A camping pot needs a lid that, turned over, is also a cup and small pan of at least 0.6 litre for use on a gas flame, no more than 80 mm high and 85 g in mass. As a lid it sits upside down in the pot's mouth, a collar of 128.4 mm bore that narrows to 118.4 mm down a slope 52 degrees from upright, with a 4.2 mm radius between collar and slope; it must centre itself there, lift off freely and let steam out. Taken from the cup's own floor and axis, a handle bracket bears on the outside of the wall at radius 60 mm, with four 4 mm rivets at height 39 mm, at ±6.5 and ±27 degrees, and carries 10 N when the full cup is lifted; people drink from the edge, and 100,000 are made a year.

People drink from this edge and the lid rests on it, so the edge comes first. The wall flares out and rolls round to within 0.3 mm of itself, which leaves a smooth lip 3.2 mm thick with its cut edge hidden. The lip is 127.2 mm across. That gives 1.2 mm of play in the collar, and the round lip settles on the curve at the collar's foot. There is no seal, so steam can leave.

Aluminium 3003-H14 of 0.8 mm, hard anodised, gives about 75 g. Sheet of 1.0 mm would give 93 g and miss the limit.

At 63.5 mm high, the cup holds about 0.67 litre. Its corner radius of 19 mm leaves a flat floor 82 mm across for the stove.

The blank is about 208 mm for a mean diameter of 119 mm, a ratio of 1.75, shared between two draws. The four rivet holes are pierced after drawing, so that they stay round and in place.

CAD program (FreeCAD, mm):

```python
"""Cup."""

from math import cos, radians, sin

import FreeCAD as App
import Part
from FreeCAD import Vector

BODY_R = 60  # a 110 mm gas canister, packed inside, passes the rivets' inner ends
WALL = 0.8
LIP_CURL = 345
CUP_HEIGHT = 63.5  # its mouth lies inside the collar
FLARE_R, LIP_R = 2.8, 1.6  # the cup's rolled lip
RIVET_D = 4
CORNER = 19
BRACKET_Z = 39
RIVET_ANGLES = (-27, -6.5, 6.5, 27)
BORE_R = BODY_R - WALL
LIP_X = BORE_R + FLARE_R
FLARE_Z = CUP_HEIGHT - FLARE_R


def arc_point(x, z, radius, angle):
    """A point in the XZ plane, by its radius and angle about (x, z)."""
    return Vector(x + radius * cos(radians(angle)), 0, z + radius * sin(radians(angle)))


def lip_point(radius, angle):
    """A point on the rolled lip, by its angle about the centre of the roll."""
    return arc_point(LIP_X, CUP_HEIGHT - LIP_R, radius, angle)


lip_end = 180 - LIP_CURL
lip_middle = (90 + lip_end) / 2

# Floor, wall and rolled lip
floor_outer = Vector(BODY_R - CORNER, 0, 0)
wall_outer = Vector(BODY_R, 0, CORNER)
flare_outer = Vector(BODY_R, 0, FLARE_Z)
lip_inner = Vector(LIP_X, 0, CUP_HEIGHT - WALL)
lip_top = Vector(LIP_X, 0, CUP_HEIGHT)
flare_inner = Vector(BORE_R, 0, FLARE_Z)
wall_inner = Vector(BORE_R, 0, CORNER)
floor_inner = Vector(BODY_R - CORNER, 0, WALL)

profile = [
    Part.LineSegment(Vector(0, 0, 0), floor_outer),
    Part.Arc(floor_outer, arc_point(BODY_R - CORNER, CORNER, CORNER, -45), wall_outer),
    Part.LineSegment(wall_outer, flare_outer),
    Part.Arc(flare_outer, arc_point(LIP_X, FLARE_Z, FLARE_R - WALL, 135), lip_inner),
    Part.Arc(lip_inner, lip_point(LIP_R - WALL, lip_middle), lip_point(LIP_R - WALL, lip_end)),
    Part.LineSegment(lip_point(LIP_R - WALL, lip_end), lip_point(LIP_R, lip_end)),
    Part.Arc(lip_point(LIP_R, lip_end), lip_point(LIP_R, lip_middle), lip_top),
    Part.Arc(lip_top, arc_point(LIP_X, FLARE_Z, FLARE_R, 135), flare_inner),
    Part.LineSegment(flare_inner, wall_inner),
    Part.Arc(wall_inner, arc_point(BODY_R - CORNER, CORNER, CORNER - WALL, -45), floor_inner),
    Part.LineSegment(floor_inner, Vector(0, 0, WALL)),
    Part.LineSegment(Vector(0, 0, WALL), Vector(0, 0, 0)),
]
wire = Part.Wire([curve.toShape() for curve in profile])
cup = Part.Face(wire).revolve(Vector(0, 0, 0), Vector(0, 0, 1), 360)

# Rivet holes, out through the wall
rivet_hole = Part.makeCylinder(
    RIVET_D / 2, 3 * WALL, Vector(BORE_R - WALL, 0, BRACKET_Z), Vector(1, 0, 0)
)
for angle in RIVET_ANGLES:
    cup = cup.cut(rivet_hole.rotated(Vector(0, 0, 0), Vector(0, 0, 1), angle))

result = cup
Part.show(result)
```
